- Shell of a tray cabinet that rolls into a placement machine; 300 a year.
- Datum: left outer face (x), front (y, rearward), floor (z), in mm. The cabinet is 485 wide and 820 deep.
- The chassis inside it spans x 1.9 to 483.1, with M6 threads in its sides at z 163, y 50 and 770.
- Another sheet closes the right side behind y 365. The top plate's underside is at z 1,002.
- Pallets 290 wide, centred on x 257, go in through the front at z 491 to 821, loaded 13 high.
- At z 894 a pallet must stay inside while two trays, 276 wide together, are laid on it from the front. Its guides end in M4 threads at x 111 and 403, z 886.
- A drive behind the front, x 210 to 270, z 115 to 255, needs access.
- A door stay 4.8 thick passes the front at z 422, x 378 to 393.
- Behind y 400, a machine girder hangs over the left side at z 950.
- Someone pushes the top rearward with 300 N at z 1,065.

Front, left side and the front part of the right side are one sheet of DC01 steel, 1.9 mm thick, laser cut and folded twice. The front's openings and both side walls thus keep their places without a welding jig between them. It is powder coated after welding.

The left side runs the full 820 back. Behind y 365 it reaches only z 880, 70 below the girder.

The pallets' opening is 294 x 409, 2 wider than a pallet on each side. The one above it, 282 x 74, passes two trays but begins at z 911. The strip between them keeps the refill pallet in and takes the guides' upper screws. An opening of 290 x 182 gives access to the drive, and a slot of 30 x 7 passes the door stay.

The push tips the shell on its chassis screws, which stand 720 apart: 300 x (1,065 - 163)/720 = 376 N, or 188 N a screw.

Without holes for the chassis screws and the guides' upper screws the shell couldn't be fastened. The M6 chassis screws have three holes of 6.6 at z 163, in the left side at y 50 and 770 and in the right side at y 50. The guides' M4 screws have two of 4.5 in the front at x 110.6 and 403.4, z 885.8.

The model, in OpenSCAD:

```openscad
// Cabinet housing, drawn in the machine's coordinates: the brief's datum lies at x = -500, y = -1280, z = 0.

$fn = 96;

T = 1.9;
T3 = 3.04;
T5 = 4.76;
CABINET_X = [-500, -15];
CABINET_Y = [-1280, -460];
CABINET_Z = [150, 1005];
CHASSIS_Z = [110, 175];
RACK_BACK = -915;
WELL_Z = 880;
DOOR_X = [-472, -46];
DOOR_Z = [418, 900];
DOOR_PIVOT = [-56, -1295];
FLAP_Z = 905;
SERVICE_Z = [CABINET_Z[0], 408];
SERVICE_BOSS = [[-390, -64], 14];
TOE_NOTCHES = [[DOOR_X[0], -396], [-100, -70]];
HOUSING_HOLES = [[-1110, 480], [-1110, 210]];
CHASSIS_SCREWS = [[-1230, 163], [-510, 163]];  // y and z
GUIDE_SCREWS = [[-389.365, 885.8], [-96.635, 885.8]];  // x and z
PALLET_X = -243;
PALLET = [290, 350];
SHELF_Z = 436;
STAY_SLOT = [-80, -50];
eps = 0.1;

function about(centre, size) = [centre - size / 2, centre + size / 2];
function inset(ends, by) = [ends[0] + by, ends[1] - by];
function extent(ends) = ends[1] - ends[0];

left = CABINET_X[0];
right = CABINET_X[1];
front = [CABINET_Y[0], CABINET_Y[0] + T];
rack = about(PALLET_X, PALLET[0] + 4);

module rectangle(u, v, radius) {
    offset(r = radius)
        translate([u[0] + radius, v[0] + radius])
            square([extent(u) - 2 * radius, extent(v) - 2 * radius]);
}

// A U in plan, open to the back, with its front corners rounded.
module u_shape(x, y, radius) {
    hull() {
        for (cx = inset(x, radius))
            translate([cx, y[0] + radius]) circle(radius);
        translate([x[0], y[1] - 1]) square([extent(x), 1]);
    }
}

// The front and both sides, bent from one sheet with an inside radius of T.
module folded_sheet() {
    translate([0, 0, CABINET_Z[0]])
        linear_extrude(CABINET_Z[1] - T3 - CABINET_Z[0])
            difference() {
                u_shape(CABINET_X, CABINET_Y, 2 * T);
                u_shape(inset(CABINET_X, T), [front[1], CABINET_Y[1] + 1], T);
            }
}

// An opening through the front, drawn in x and z.
module front_opening(x, z, radius) {
    translate([0, front[1] + eps, 0])
        rotate([90, 0, 0])
            linear_extrude(T + 2 * eps)
                rectangle(x, z, radius);
}

difference() {
    folded_sheet();

    // Behind the brief's y 365, only the left side goes on, up to z 880.
    translate([left - 1, RACK_BACK, WELL_Z])
        cube([extent(CABINET_X) + 2, CABINET_Y[1] - RACK_BACK + 1, CABINET_Z[1] - WELL_Z]);
    translate([right - 10, RACK_BACK, CABINET_Z[0] - 1])
        cube([11, CABINET_Y[1] - RACK_BACK + 1, extent(CABINET_Z) + 2]);

    // Stay slot
    front_opening([for (x = STAY_SLOT) DOOR_PIVOT[0] + x], about(DOOR_Z[0] + T + T5 / 2, 7), 1);

    // Rack, flap and service openings
    front_opening(rack, [SHELF_Z + 20, 865], 5);
    front_opening(inset(rack, 6), [FLAP_Z + 6, 985], 5);
    front_opening(inset(SERVICE_BOSS[0], 18), inset(SERVICE_Z, 38), 5);

    for (x = TOE_NOTCHES)
        front_opening(x, [0, CHASSIS_Z[1] - 1], 5);

    for (hole = HOUSING_HOLES)
        translate([left - eps, hole[0], hole[1]])
            rotate([0, 90, 0])
                cylinder(d = 8, h = T + 2 * eps);

    // Chassis screws M6: through both sides at the front, and through the left one at the back
    for (hole = CHASSIS_SCREWS)
        translate([left - eps, hole[0], hole[1]])
            rotate([0, 90, 0])
                cylinder(d = 6.6, h = extent(CABINET_X) + 2 * eps);

    // Upper screws M4 of the pallets' guides
    for (hole = GUIDE_SCREWS)
        translate([hole[0], front[1] + eps, hole[1]])
            rotate([90, 0, 0])
                cylinder(d = 4.5, h = T + 2 * eps);
}
```
